In a drone's propeller hub a slit collet grips the motor shaft when a nut draws its cone into this part. The part also carries the bar that holds the blades. Datum: the motor's rear face; distances run rearward along the shaft.

- Collet: cone 11 mm across at 8 mm, 8 mm across at 16 mm, then a plain 8 mm stem.
- Blade bar: 13 mm wide, 56 mm long, lying across the shaft with its front face at 17 mm. It must not turn on this part.
- Spinner: rim 38 mm across, starting at 18 mm.
- Fixed screw heads behind the motor end at 4.2 mm.
- Peak torque 0.7 N m at about 9,500 rpm, so it must run true.
- Four a year.

Running true matters most, so this is a turned part, with its rim and its taper both cut on the lathe. I use 6061-T6.

The taper copies the collet's cone, 10.6 degrees a side, and opens into an 8.2 mm bore for the stem. The front face is at 9 mm, so 1 mm of the cone still stands out and the nut can draw it further in. That face also clears the fixed screw heads by 4.8 mm. The outside is 38 mm, flush with the spinner, with a 1 mm chamfer at the front.

A slot 13.2 mm wide and 1 mm deep, milled across the rear face, seats the blade bar. Its walls hold the bar out to 17.8 mm from the axis, so 0.7 N m presses on them with only 0.7 / 0.0356 = 20 N. One millimetre of depth is enough, and the nut's clamping helps.

CAD program (FreeCAD, mm):

```python
"""Backplate."""

import FreeCAD as App
import Part
from FreeCAD import Vector

SPINNER_D = 38
CONE = [(5.5, 8), (4, 16)]  # the collet's taper as (radius, z)
BACKPLATE_Z = (9, 18)
YOKE = (56, 13, 10)
YOKE_Z = 17


def make_backplate():
    front, rear = BACKPLATE_Z
    plate = Part.makeCylinder(SPINNER_D / 2, rear - front, Vector(0, 0, front))
    front_edge = [e for e in plate.Edges if abs(e.CenterOfMass.z - front) < 1e-4]
    plate = plate.makeChamfer(1, front_edge)

    (r0, z0), (r1, z1) = CONE
    taper = Part.makeCone(r0, r1, z1 - z0, Vector(0, 0, z0))
    bore = Part.makeCylinder(8.2 / 2, rear - front, Vector(0, 0, front))
    slot = Part.makeBox(60, YOKE[1] + 0.2, rear - YOKE_Z, Vector(-30, -YOKE[1] / 2 - 0.1, YOKE_Z))
    return plate.cut(taper).cut(bore).cut(slot).removeSplitter()


result = make_backplate()
Part.show(result)
```
